A toggle gripper needs a crosshead, 1,500 a year, that carries two levers on the end of its piston rod. From the rod's end and axis, the levers' 6 mm pins lie 4 forward and 15.6 to each side; each lever is 8 thick, its corners reach 6.0 from the pin, it swings 48° from just past square to the rod, and at worst both push inward with 2.95 kN. The rod is 16 across with flats 14 apart and takes an M8 x 20 bolt at 12 N m, which must not turn it, and the whole works between plates 22 apart, including the pins' heads, 2.5 high.

The two levers push against each other, so the crosshead is a short strut with a fork at each end. The forks hold the pins on both sides, and the rod sees no side load while the pushes are equal.

It is milled from C45 and plated with black zinc. Across the bolt hole, the weakest place, about 59 mm² carries 2.95 kN, 0.5 off its middle, at some 66 MPa.

The forks are 8.2 wide for the 8 mm levers. Their roots lie 6.6 inside the pins, which clears the levers' corners as they swing. The pins are pressed into holes of 5.98. A width of 15 leaves 1 between a pin's head and the plate.

A groove 14.1 wide and 1 deep in the back fits over the rod's flats, so a fitter who holds the crosshead also holds the rod against the bolt's torque. Outline, pin holes and forks are cut in one set-up to keep both pins parallel.

The part in build123d (millimetres):

```python
"""Joint. The crosshead: forked at both ends, and keyed to the rod's flats by a groove in its back.

The origin lies midway between the pins, on the rod's axis. X points back toward the rod, whose end stands at x = 4; Z runs along the pins.
"""

from build123d import *

LEAD = 0.3  # chamfer at the pin holes, the groove and the bolt hole
ROD_FLATS = 14
M8_CLEAR = 8.4
FORK_W = 8.2
PIN_HOLE = 5.98
JOINT_SPAN, JOINT_T, JOINT_W = 31.2, 10, 15  # between its pins, along the rod, across
JOINT_END, JOINT_CHAMFER = 5, 2
JOINT_WAIST, JOINT_KEY, KEY_PLAY = 18, 1, 0.1  # between the forks; depth and play of the groove for the rod's flats
KEY_W = ROD_FLATS + KEY_PLAY


def rims(part, diameter, *heights):
    """The circular edges about Z of that diameter, at those heights."""
    return [e for e in part.edges().filter_by(GeomType.CIRCLE) if abs(2 * e.radius - diameter) < 1e-3 and any(abs(e.arc_center.Z - z) < 1e-3 for z in heights)]


with BuildPart() as joint:
    with BuildSketch() as outline:
        Rectangle(JOINT_T, JOINT_SPAN + 2 * JOINT_END)
        chamfer(outline.vertices(), JOINT_CHAMFER)
        with GridLocations(0, JOINT_SPAN, 1, 2):
            Circle(PIN_HOLE / 2, mode=Mode.SUBTRACT)
        with Locations((JOINT_T / 2, 0)):
            Rectangle(2 * JOINT_KEY, KEY_W, mode=Mode.SUBTRACT)
    extrude(amount=JOINT_W / 2, both=True)
    chamfer(rims(joint, PIN_HOLE, JOINT_W / 2, -JOINT_W / 2), LEAD)
    with GridLocations(0, JOINT_WAIST + JOINT_SPAN, 1, 2):
        Box(JOINT_T, JOINT_SPAN, FORK_W, mode=Mode.SUBTRACT)
    chamfer(joint.edges().filter_by(Axis.Z).group_by(Axis.X)[-1].sort_by_distance((0, 0, 0))[:2], LEAD)
    with Locations(Plane.YZ.offset(JOINT_T / 2 - JOINT_KEY)):
        CounterSinkHole(M8_CLEAR / 2, M8_CLEAR / 2 + LEAD, counter_sink_angle=90)

result = joint.part
```
